- Bush that closes a soap pump's body, guides its plunger and stops it at the top. Datum: the body's rim.
- Body: 17.8 mm outside, with a 0.35 mm deep snap groove at −2.6; mouth 15.2 mm, narrowing to 14.7 mm at −22.5. An air hole leads through its wall at −12.
- Screw cap round the body: 18 mm hole, top at −4.4. It must stay trapped and turn freely. Above it there is room 26 mm across, up to +1.7.
- Gold sleeve: 11.5 mm across over its lowest 9 mm, foot at −8.1; it moves 11.5 mm down.
- Rod inside it: 8.2 mm, with a 10.2 mm shoulder that must stop at −21.8.
- Air must pass down along the plunger to the air hole, but only while the plunger is pressed.
- Loads: 23 N up at the shoulder, 50 N sideways at the sleeve when pressed. 200,000 a year.

The air path shapes this piece. A plug 15.4 mm across seals the body's mouth. Below it hangs a narrower well, which leaves about half a millimetre to the body's wall. Air can reach the hole only through the well's floor, round the rod, and at rest the rod's shoulder shuts that way.

The floor is 1.2 mm thick, with an 8.5 mm hole, and its underside at −21.8 is the stop. The sleeve's foot ends its travel 1 mm above it. Five parallel ribs guide the sleeve with 0.3 mm of play and let air by.

The outer skirt snaps into the groove and ends 0.3 mm above the screw cap. PP suits a snap. The bead is 0.35 mm high, which takes 0.7 mm or 4% off the diameter, and its catching flank lies at 40° to the axis, so it strips off a straight core.

CAD program (FreeCAD, mm):

```python
"""Chaplet. Origin: the face that sits on the housing's rim."""

from math import radians, tan

import FreeCAD as App
import Part
from FreeCAD import Vector

DRAFT = 0.6  # degrees
GRIP = 0.2
PLAY = 0.3  # running clearance, on the diameter
WALL, DECK, ROOT_R = 0.9, 1.2, 0.25  # walls, floors and inside corners of the inner mouldings
STROKE, OVERRUN = 11.5, 1  # sweeps 1.15 ml; what bore and well have to spare beyond it
NECK_Z = 112.3
NECK_H = 10.2
CLOSURE_DECK = 2
GASKET_T = 1.5
SQUEEZE = 0.4
COLLAR_H = 22
COLLAR_Z = 112.5
SLEEVE_SUNK = 11
LAND_D = 11.5
FLANGE_T = 1.6
MOUTH_D = 15.2
RIM_D = 17.8
RIM_H = 8
WELL_D, WELL_BORE, GUIDE_RIBS, GUIDE_RIB_W, PLUG_L = 14.2, 11.9, 5, 0.6, 1.6
SNAP = 0.35
SNAP_UP = 5.4
SNAP_ANGLE = 40
STEM_D = 8.2
RIM_Z = NECK_Z + NECK_H
FLANGE_Z = RIM_Z + GASKET_T - SQUEEZE
DECK_Z = FLANGE_Z + FLANGE_T
CROWN_Z = DECK_Z + CLOSURE_DECK
CHAPLET_Z = FLANGE_Z + RIM_H
CHAPLET_EDGE_Z = CROWN_Z + PLAY
SLEEVE_Z = COLLAR_Z + COLLAR_H - SLEEVE_SUNK
STEM_Z = SLEEVE_Z - STROKE - OVERRUN - DECK


def lean(length, draft=DRAFT):
    """What draft takes off a radius over this length."""
    return length * tan(radians(draft))


def profile(points, y=0):
    """Face through these (x, z) points."""
    corners = [Vector(x, y, z) for x, z in points]
    return Part.Face(Part.makePolygon(corners + corners[:1]))


def turned(points):
    """Solid of revolution about Z through these (radius, z) points."""
    return profile(points).revolve(Vector(0, 0, 0), Vector(0, 0, 1), 360)


def guide_rib(length):
    """One of the parallel ribs that guide the sleeve's land, with a lead-in at its top; air passes between them."""
    x = (LAND_D + PLAY) / 2
    return profile([
        (x, DECK - length),
        (x + WALL / 2, DECK - length),
        (x + WALL / 2, DECK),
        (x, DECK - WALL / 2),
    ], -GUIDE_RIB_W / 2).extrude(Vector(0, GUIDE_RIB_W, 0))


end, edge, bead = STEM_Z - CHAPLET_Z, CHAPLET_EDGE_Z - CHAPLET_Z, SNAP_UP - RIM_H
well, plug, rim, flank = WELL_D / 2, (MOUTH_D + GRIP) / 2, RIM_D / 2, SNAP + lean(-bead)
rib = guide_rib(-end)

# skirt with its snap bead
skirt = turned([
    (0, 0),
    (rim, 0),
    (rim - SNAP + flank, bead + flank / tan(radians(SNAP_ANGLE))),
    (rim - SNAP, bead),
    (rim + lean(-edge), edge),
    (rim + WALL + 2 * lean(DECK - edge), edge),
    (rim + WALL, DECK),
    (0, DECK),
])

# a plug seals the housing's mouth, so that the vent opens only past the stem's shoulder
stopper = turned([
    (0, 0),
    (plug, 0),
    (plug - lean(PLUG_L), -PLUG_L),
    (well, -PLUG_L - WALL),
    (well - lean(-end), end),
    (0, end),
])

# well; its floor guides the stem and is its upper stop
bore = turned([
    (0, DECK + end),
    (WELL_BORE / 2, DECK + end),
    (WELL_BORE / 2 + lean(-end), DECK),
    (0, DECK),
])

chaplet = skirt.fuse(stopper).cut(bore).removeSplitter()
root = [
    e for e in chaplet.Edges
    if isinstance(e.Curve, Part.Circle)
    and abs(e.Curve.Radius - rim) < 1e-5
    and abs(e.Curve.Center.z) < ROOT_R
]
chaplet = chaplet.makeFillet(ROOT_R, root)
for i in range(GUIDE_RIBS):
    chaplet = chaplet.fuse(rib.rotated(Vector(0, 0, 0), Vector(0, 0, 1), i * 360 / GUIDE_RIBS))

stem_hole = Part.makeCylinder((STEM_D + PLAY) / 2, DECK - end, Vector(0, 0, end))

result = chaplet.cut(stem_hole).removeSplitter()
Part.show(result)
```
